The cabinet skins of a vacuum machine pull off by hand, and in each corner a bracket holds a rubber grommet that snaps over a ball stud on the frame; a machine has eight such corners, so 160 brackets are needed a year. Taking the stud's axis and the frame's face as datum, the skin is a tray of 1.5 mm steel whose outer face lies 19 mm out and whose folded edge has its outside 25 mm to one side, with an inside fold radius of 1.5 mm. The grommet fits a 13 mm hole in 3 mm sheet, has a 2 mm lip on either face, rests on the frame, and forgives a stud 1.4 mm out of place; a skin of about 7 kg may hang on two studs, 7 × 9.81 / 2 = 34 N each.

The grommet's groove sets the sheet at 3 mm, and at 34 N strength is no issue. DC01 folds well and welds to the steel skin.

The bracket is a channel 47 mm wide and 40 mm long. Its web stands 2 mm off the frame, which is the room the grommet's lip needs. The web reaches 23.5 mm to each side of the hole's centre, so one leg lies flat against the inside of the skin's folded edge and can be welded there. The legs are 14 mm high and end 1.5 mm short of the skin's face, clear of the radius in its fold.

The 13 mm hole is not cut by the laser. Welding moves both skin and frame, and the grommet takes up only 1.4 mm. So the hole is drilled in the welded skin, from the same jig that drills the frame for its studs.

CAD program (build123d, mm):

```python
"""Skin hanger."""

from functools import cache
from math import radians, sin, tan
from build123d import *

UP = (0, 0, 1)
RIGHT = (1, 0, 0)
FRONT = (0, -1, 0)
ORIGIN = (0, 0, 0)
CUT = Mode.SUBTRACT
TUBE = 50
SKIN_T = 1.5
HANGER_T = 3
GROMMET_HOLE = 13


def at(x=0, y=0, z=0, way=UP, turn=0):
    """A place whose z points along way and, where way is level, whose y points up; then turned about its z."""
    across = Vector(UP).cross(Vector(way))
    return Location(Plane((x, y, z), x_dir=across if across.length > 1e-9 else RIGHT, z_dir=way)) * Rot(0, 0, turn)


def outline(corners):
    """A sketch through corners (x, y) or (x, y, radius)."""
    stations = []
    for k, corner in enumerate(corners):
        here, r = Vector(corner[:2]), corner[2] if len(corner) > 2 else 0
        back, on = ((Vector(other[:2]) - here).normalized() for other in (corners[k - 1], corners[(k + 1) % len(corners)]))
        half = radians(back.get_angle(on)) / 2
        stations.append([here + back * (r / tan(half)), here + (back + on).normalized() * (r / sin(half) - r), here + on * (r / tan(half))] if r else [here])
    with BuildSketch() as sketch:
        with BuildLine():
            for before, station in zip(stations[-1:] + stations, stations):
                if (station[0] - before[-1]).length > 1e-6:
                    Line(before[-1], station[0])
                if len(station) == 3:
                    ThreePointArc(*station)
        make_face()
    return sketch.sketch


def prism(corners, depth, place=Location(), mode=Mode.ADD):
    extrude(place * outline(corners), amount=depth, dir=Plane(place).z_dir, mode=mode)


def rod(d, starts, length, way=UP, mode=Mode.ADD):
    with Locations(*[at(*start, way) for start in (starts if isinstance(starts, list) else [starts])]):
        Cylinder(d / 2, length, align=(Align.CENTER, Align.CENTER, Align.MIN), mode=mode)


def drill(d, starts, depth, way=UP):
    rod(d, starts, depth, way, CUT)


def folded(path, t, width, place=Location()):
    """Bent sheet: path is one face, the metal lies to its left, and every inside radius is t."""
    ways = [(Vector(b) - Vector(a)).normalized() for a, b in zip(path, path[1:])]
    near, far = [], []
    for point, a, b in zip(path, ways[:1] + ways, ways + ways[-1:]):
        bend = a.cross(b).Z
        radii = (0, 0) if abs(bend) < 1e-9 else (2 * t, t) if bend > 0 else (t, 2 * t)
        other = Vector(point) + Vector(-a.Y - b.Y, a.X + b.X) * (t / (1 + a.dot(b)))
        near.append((*point, radii[0]))
        far.append((other.X, other.Y, radii[1]))
    prism(near + far[::-1], width, place)


@cache
def make_skin_hanger():
    """Channel behind a skin, about its grommet's axis. The web's face toward the frame lies on z = 0, 2 mm off the frame, and z runs out toward the skin's face."""
    half = TUBE / 2 - SKIN_T
    with BuildPart() as piece:
        folded([(-half, 14), (-half, 0), (half, 0), (half, 14)], HANGER_T, 40, at(0, 20, 0, FRONT))
        drill(GROMMET_HOLE, ORIGIN, HANGER_T)
    return piece.part


result = make_skin_hanger()
```
